A hobby servo lifts a toy robot's arm. This part joins the servo's plastic horn to the arm's bracket. Datum: the servo axis and the rear face of the horn's arms.

- Horn: a cross 32 × 18 mm, its long arms upright. The 7 mm hub reaches 3.7 mm behind the datum face. Holes for 1.2 mm tapping screws lie 10 mm above and below the axis; the screws reach 2.5 mm behind the face.
- The fixed servo collar begins 4.2 mm behind the face and must not rub.
- Bracket cheeks: two 3 mm plates, 56 mm high, inner faces 10 mm either side of the axis. Each has a slot for a 16 mm tab, level with the axis, 0 to 3 mm behind the face; the slot is cut 0.1 mm tighter than the tab's length and thickness.
- Torque: 0.12 N m at stall.
- A child may push the hand sideways with 5 N, 105 mm in front of the face.
- Built by pupils, no glue. 3,000 a year.

Between the horn's arms and the collar there are 4.2 mm. A 3 mm plywood plate fills the cheeks' slots and leaves 1.2 mm of running clearance. Laser cutting makes the outline, hub hole and pilots together.

The plate is 20 mm wide, to fit between the cheeks, and 56 mm high, to back them over their full height. A 16 mm tab on each side has one slit in the middle so that it springs. The hub hole is 7.3 mm, and two 0.9 mm pilots take the screws.

At stall each screw carries 0.12 / 0.02 = 6 N across its axis. The sideways push is harder: 5 × 105 = 525 N mm. The horn's short arms give only 9 mm of leverage, so the screws are pulled with 525 / 9 = 58 N, or 29 N each. Their hold in 2.5 mm of plywood is the weak point and has to be tested.

The part in CadQuery (millimetres):

```python
"""Shoulder plate, drawn about the servo axis with y up; its back is at z = 0, and the horn's arms rest on z = SHEET."""

import cadquery as cq

SHEET = 3  # basswood plywood as its batch measures, 2.7 to 3.2; slot widths and tab heights follow it, lengths and holes stay
LEAD_IN = 0.5  # chamfer on the tabs
SLIT = 0.6
SPLIT_DEPTH = 4  # the one slit in the middle of a split tab
HUB_D = 7
HORN_SCREW_R = 10
PILOT_D = 0.9
CHEEK_GAP = 20
CHEEK_H = 56
CHEEK_TAB = 16

SHOULDER_PILOTS = [(0, -HORN_SCREW_R), (0, HORN_SCREW_R)]

# The tabs stand one sheet out of each side edge.
tabs = (
    cq.Workplane("XY")
    .box(CHEEK_GAP + 2 * SHEET, CHEEK_TAB, SHEET, centered=(True, True, False))
    .edges("|Z")
    .chamfer(LEAD_IN)
)

split_x = CHEEK_GAP / 2 + SHEET - SPLIT_DEPTH / 2

plate = (
    cq.Workplane("XY")
    .box(CHEEK_GAP, CHEEK_H, SHEET, centered=(True, True, False))
    .union(tabs)
    .faces(">Z")
    .workplane(origin=(0, 0, SHEET))
    .pushPoints([(-split_x, 0), (split_x, 0)])
    .rect(SPLIT_DEPTH, SLIT)
    .cutThruAll()
    .faces(">Z")
    .workplane(origin=(0, 0, SHEET))
    .hole(HUB_D + 0.3)
    .faces(">Z")
    .workplane(origin=(0, 0, SHEET))
    .pushPoints(SHOULDER_PILOTS)
    .hole(PILOT_D)
)

result = plate
```
